Each pole of a coin cell in a small model needs a spring contact; with two per model, that makes 100 a year.

Take the cell's centre as datum, x square to its faces, y toward the side it is pushed in from. The cell is 20 mm across and 3.2 mm thick, so its face is at x 1.6. The plastic holder offers a 0.9 mm hole along y at x 4.7, from y 8.8 down to 3.8. It also has a groove 1.2 mm wide whose floor is at x 3.3 and which ends at y −3.8.

Press on the face with about 1.6 N. The cell slides in over the contact many times and must not catch on it. It carries 0.03 A, or 0.11 A at stall. A thin lead is soldered to it outside the holder, in a dry room.

The hole and the groove both run along y, which suits a hairpin of wire: one leg glued in the hole, the other springing in the groove. Phosphor bronze springs well and takes solder. The wire is 0.8 mm and is bent on a jig, which needs no tooling worth the name.

The bend has a radius of 1.2 mm on the wire's centre line and stands outside the holder, where the lead is soldered. From it the sprung leg slopes in toward the cell by 2 degrees, so the cell rides up a ramp. The tip turns away by 20 degrees and cannot catch when the cell is drawn out.

It is drawn pressed on the cell. Free, the leg stands 4 degrees farther in, about 0.6 mm, for 1.6 N. The bend then sees 1.6 × 11.4 / (π × 0.8³ / 32) = 360 MPa as a straight wire would. On the inside of so tight a bend it is a third more, 480 MPa, still within what hard spring wire bears.

The model, in build123d:

```python
"""Contact. Origin: the cell's middle; the wire lies in the plane z = 0, on the +x side of the cell."""

import math
from build123d import *

CELL_T = 3.2
WIRE_D = 0.8
WIRE_R = 1.2
CONTACT_X, CONTACT_Y = 2.3, 9  # where the springing leg begins, from the cell's middle
ANCHOR_L, BLADE_ROOT, BLADE_ANGLE, LIP_ANGLE, LIP_L = 5.2, 1.6, 2, 20, 1.6


def sin(degrees):
    return math.sin(math.radians(degrees))


def cos(degrees):
    return math.cos(math.radians(degrees))


ANCHOR_X = CONTACT_X + 2 * WIRE_R
BLADE_L = (CONTACT_X - (CELL_T + WIRE_D) / 2 - 2 * WIRE_R * (1 - cos(BLADE_ANGLE))) / sin(BLADE_ANGLE)

with BuildPart() as contact:
    with BuildLine() as middle:
        anchor = Line((ANCHOR_X, CONTACT_Y - ANCHOR_L), (ANCHOR_X, CONTACT_Y))
        turn = JernArc(anchor @ 1, anchor % 1, WIRE_R, 180)
        root = PolarLine(turn @ 1, BLADE_ROOT, direction=turn % 1)
        rise = JernArc(root @ 1, root % 1, WIRE_R, -BLADE_ANGLE)
        blade = PolarLine(rise @ 1, BLADE_L, direction=rise % 1)
        crest = JernArc(blade @ 1, blade % 1, WIRE_R, LIP_ANGLE)
        PolarLine(crest @ 1, LIP_L, direction=crest % 1)
    with BuildSketch(Plane(anchor @ 0, z_dir=anchor % 0)):
        Circle(WIRE_D / 2)
    sweep(path=middle.wire())

result = contact.part
```
